Design the handle by which one person carries a 9.5 kg bottle jack to and from its press; we build 3,000 jacks a year. It turns on two 5 mm studs that stand out on opposite sides of the jack's 98 mm round shell, 170 mm above the sole, with 4 mm between the shell and their 8 mm heads; they are welded to the shell through the handle's holes. In use it swings up over the jack, whose top is 235 mm above the sole and which is no wider than the shell up there, and the jack must then hang from it sole down; let go, it must drop behind the shell and lie against it. The garages are damp.

A strap bent into a U does this in one piece: 10 x 3 mm S235, laser-cut flat with its two holes, bent twice and painted.

The bar's inner face is 105 mm from the pivots. Swung up, it stands at 170 + 105 = 275 mm, 40 mm above the jack's top, so the jack hangs from it sole down. Let go, the bar comes to rest on the back of the shell.

The hand sets the arms' length: to close round the bar, fingers need about 30 mm under it, more in gloves. Arms of 80 mm would clear the jack too, but leave the fingers only 15.

The arms are 99 mm apart inside, which leaves 0.5 mm a side to the shell and 0.5 mm to each stud's head. The 5.5 mm holes turn freely on the studs, and the ends are rounded about them.

The bar sets the thickness. With the whole 93 N at its middle, over 102 mm between the arms, it bears 93 × 102 / 4 / 15 mm³ = 158 MPa, and S235 yields at 235. A 2 mm strap would bear about 350 and bend. The corners have a 6 mm inside radius, twice the thickness.

CAD program (build123d, mm):

```python
"""Carrying loop. A strap that hangs down from its pivots on the x axis."""

from build123d import *

SHELL_D = 98
LOOP_L = 105  # leaves the fingers 40 between the raised bar and the jack's top
LOOP_W = 10
LOOP_T = 3
LOOP_R = 6
LOOP_GAP = 0.5
LOOP_HOLE = 5.5

inner = SHELL_D / 2 + LOOP_GAP
with BuildPart() as loop:
    with BuildSketch(Plane.XZ):
        RectangleRounded(2 * (inner + LOOP_T), 2 * (LOOP_L + LOOP_T), LOOP_R + LOOP_T)
        RectangleRounded(2 * inner, 2 * LOOP_L, LOOP_R, mode=Mode.SUBTRACT)
        Rectangle(4 * inner, 2 * LOOP_L, align=(Align.CENTER, Align.MIN), mode=Mode.SUBTRACT)
    extrude(amount=LOOP_W / 2, both=True)
    with BuildSketch(Plane.YZ.offset(inner), Plane.YZ.offset(-inner - LOOP_T)):
        Circle(LOOP_W / 2)
    extrude(amount=LOOP_T)
    with Locations(Plane.YZ):
        Hole(LOOP_HOLE / 2)

result = loop.part
```
